- Feeds oil from one hose into a ring of pipes on a grapple's hub, in both directions.
- Datum: the pipes' axis, level and 36 mm above the hub's deck.
- Two pipes, 35 mm outside and 25 mm inside, meet it in line from opposite sides and are welded on.
- From above comes a hose end with a G1 male thread, 18 mm long, and a sealing ring under its 41 mm hexagon.
- Room: a column's wall stands 32.8 mm from the axis on one side, another pipe 33.5 mm from it on the other. A fillet weld with legs of 17.5 to 25 mm runs along the foot of the column.
- 350 bar in service, 525 bar in test; up to 215 L/min.
- Wet, salty and gritty surroundings.
- 80 are needed each year.

Square bar suits a block with three connections: it gives flat faces to both pipes without any shaping, and its sawn end needs only facing for the hose's seal. The tee is sawn from 50 mm S355 bar, 60 mm long, and cross-drilled. A forged fitting would need dies for only 80 pieces a year.

At 50 mm wide it clears the column by 7.8 mm and the other pipe by 8.5 mm. The cross bore is 25 mm, the same as the pipes', so the oil meets no step. It lies 24 mm above the block's underside, which keeps the block 12 mm off the deck. Its lower edge clears the column's weld only if the legs stay below 7.8 + 12 = 19.8 mm, so that weld must be held to legs of 18 mm.

The G1 port comes down from the top to the cross bore, with 22 mm of thread for the 18 mm stub. Beside the thread 8.4 mm of wall remain: about 90 MPa at 350 bar. The port is faced and tapped after welding, so that heat cannot spoil thread or seat.

The part in CadQuery (millimetres):

```python
"""Tee. Its underside is at z = 0, 24 mm below the pipes' axis, which runs along y."""

import cadquery as cq

PIPE_D, PIPE_WALL, PIPE_H = 35, 5, 36
TEE_W, TEE_H = 50, 60
TEE_LIFT = 12  # clear of the weld between column and deck
G1 = (33.249, 2.309, 30.75)  # ISO 228 port: major diameter, pitch, tap drill
PORT_THREAD = {G1: 22}

PIPE_BORE, TEE_WAY_H = PIPE_D - 2 * PIPE_WALL, PIPE_H - TEE_LIFT

result = (
    cq.Workplane("XY")
    .box(TEE_W, TEE_W, TEE_H, centered=(True, True, False))
    .faces(">Z")
    .workplane(origin=(0, 0, TEE_H))
    .cboreHole(G1[2], G1[0], PORT_THREAD[G1], TEE_H - TEE_WAY_H)
    .faces("<Y")
    .workplane(origin=(0, 0, TEE_WAY_H))
    .hole(PIPE_BORE)
)
```
